- Joins shaft, winding and commutator bars of an ironless rotor, and insulates the bars.
- Datum: the plate's front face, which runs against a 4.4 mm shim. Distances run rearward.
- Shaft: 3 mm, knurled from 3.2 mm on.
- Nine copper bars with dovetail roots reach inward to radius 2.3 mm and lie from 1 to 8.5 mm. They are 6.5 mm across outside; the last 5.1 mm is later turned to 6.2 mm for the brushes.
- Winding: a cup of 16.4 mm bore, its rear rim at 2.2 mm, bonded on. Its nine taps are soldered to the bars.
- A fixed 11 mm cup ends 0.3 mm ahead of the datum.
- Torque: 36 mN·m when the output is knocked. Speed 6,000 rpm, winding about 107 °C.
- 3,000 a year.

Nine bars must be held apart and true to the shaft, so I mould the plate round all of them at once. The knurl carries the torque and the dovetails hold the bars. PPS with 40% glass stands the soldering of the taps, which happens right beside it.

A disc of 16.2 mm carries the winding with 0.1 mm for adhesive. It is 1.8 mm thick and ends level with the winding's rim. Ahead of it a 5 mm boss, 0.4 mm long, meets the shim and keeps the disc off the fixed cup: by 0.7 mm as drawn, and by 0.6 mm when the rotor's 0.1 mm end play is taken up.

Between the bars the hub is only 5.8 mm in diameter, 0.2 mm below the finished track, so the brushes touch copper alone. The bars' roots leave 0.8 mm of plastic over the shaft.

The disc's rim has two opposite flats, 0.6 mm deep. The gate lies on one, where its stub can't push the winding off centre; the other restores the balance.

The model, in CadQuery:

```python
"""Commutator plate. Moulded round the bars and on the shaft's knurl; without their rooms, it is the mould's hollow."""

import math
import cadquery as cq

LEAD_IN = 0.3  # chamfer on seats, spigots and shaft ends
LOOSE = 0.2  # play of moulded fits
PLATE_T = 4
CORE_STEP_T = 2
MAGNET_LEN = 24
MAGNET_Z = -PLATE_T - CORE_STEP_T
MOTOR_BEARING = (3, 8, 3)  # MR83ZZ: bore, outside, width
CUP_GRIP = 2.5
CUP_LEN = CUP_GRIP + MOTOR_BEARING[2]
CUP_Z = MAGNET_Z - MAGNET_LEN
MOTOR_SHIM = (3, 4.4, 0.2)
END_PLAY = 0.1  # of the rotor, set with a feeler under the retaining ring
SHAFT_D = 3
WINDING_BORE = 16.4
WINDING_LEN = 32
WINDING_Z = MAGNET_Z - WINDING_LEN  # its rear end
BARS, COMMUTATOR_D, BAR_GAP, BAR_LEN = 9, 6.2, 0.4, 7.5
BAR_DRAWN_D = 6.5  # the bars are moulded in as drawn; the brushes' track is turned on the finished rotor
ROTOR_HUB_D = 5.8  # the plastic lies below the bars, so that the brushes touch copper only
BAR_SKIN, BAR_NECK, BAR_FOOT, BAR_FOOT_R = 0.4, 0.7, 0.9, 2.3  # dovetail that anchors a bar
ROTOR_BOSS_D, ROTOR_DISC_T, BAR_START = 5, 1.8, 1
GATE_FLAT = 0.6  # depth of two flats on the disc's rim: one keeps the gate's vestige off the winding, the other balances it
ROTOR_HUB_LEN = BAR_START + BAR_LEN
ROTOR_HUB_Z = CUP_Z - CUP_LEN - MOTOR_SHIM[2] - END_PLAY
ROTOR_DISC_END = ROTOR_HUB_Z - WINDING_Z


def polar(radius, degrees):
    return radius * math.cos(math.radians(degrees)), radius * math.sin(math.radians(degrees))


def make_commutator_bar():
    """A commutator bar as drawn, on the x axis: outer face, flanks, and a dovetail toward the shaft."""
    outer, inner = BAR_DRAWN_D / 2, COMMUTATOR_D / 2 - BAR_SKIN
    face, heel = (polar(r, 180 / BARS - math.degrees(math.asin(BAR_GAP / 2 / r))) for r in (outer, inner))
    side = [face, heel, (heel[0], BAR_NECK / 2), (BAR_FOOT_R, BAR_FOOT / 2)]
    return (
        cq.Workplane("XY")
        .polyline(side + [(x, -y) for x, y in reversed(side)])
        .threePointArc((outer, 0), face)
        .close()
        .extrude(BAR_LEN)
    )


rooms = True

disc_d, disc_start = WINDING_BORE - LOOSE, ROTOR_DISC_END - ROTOR_DISC_T
plate = (
    cq.Workplane("XZ")
    .polyline([
        (0, 0),
        (ROTOR_BOSS_D / 2, 0),
        (ROTOR_BOSS_D / 2, disc_start),
        (disc_d / 2, disc_start),
        (disc_d / 2, ROTOR_DISC_END - LEAD_IN),
        (disc_d / 2 - LEAD_IN, ROTOR_DISC_END),
        (ROTOR_HUB_D / 2, ROTOR_DISC_END),
        (ROTOR_HUB_D / 2, ROTOR_HUB_LEN),
        (0, ROTOR_HUB_LEN),
    ])
    .close()
    .revolve(360, (0, 0, 0), (0, 1, 0))
)
plate = plate.intersect(
    cq.Workplane("XY").box(disc_d - 2 * GATE_FLAT, WINDING_BORE, ROTOR_HUB_LEN, centered=(True, True, False))
)
if rooms:
    plate = plate.cut(cq.Workplane("XY").circle(SHAFT_D / 2).extrude(ROTOR_HUB_LEN))
    bar = make_commutator_bar().translate((0, 0, BAR_START))
    for i in range(BARS):
        plate = plate.cut(bar.rotate((0, 0, 0), (0, 0, 1), i * 360 / BARS))

result = plate
```
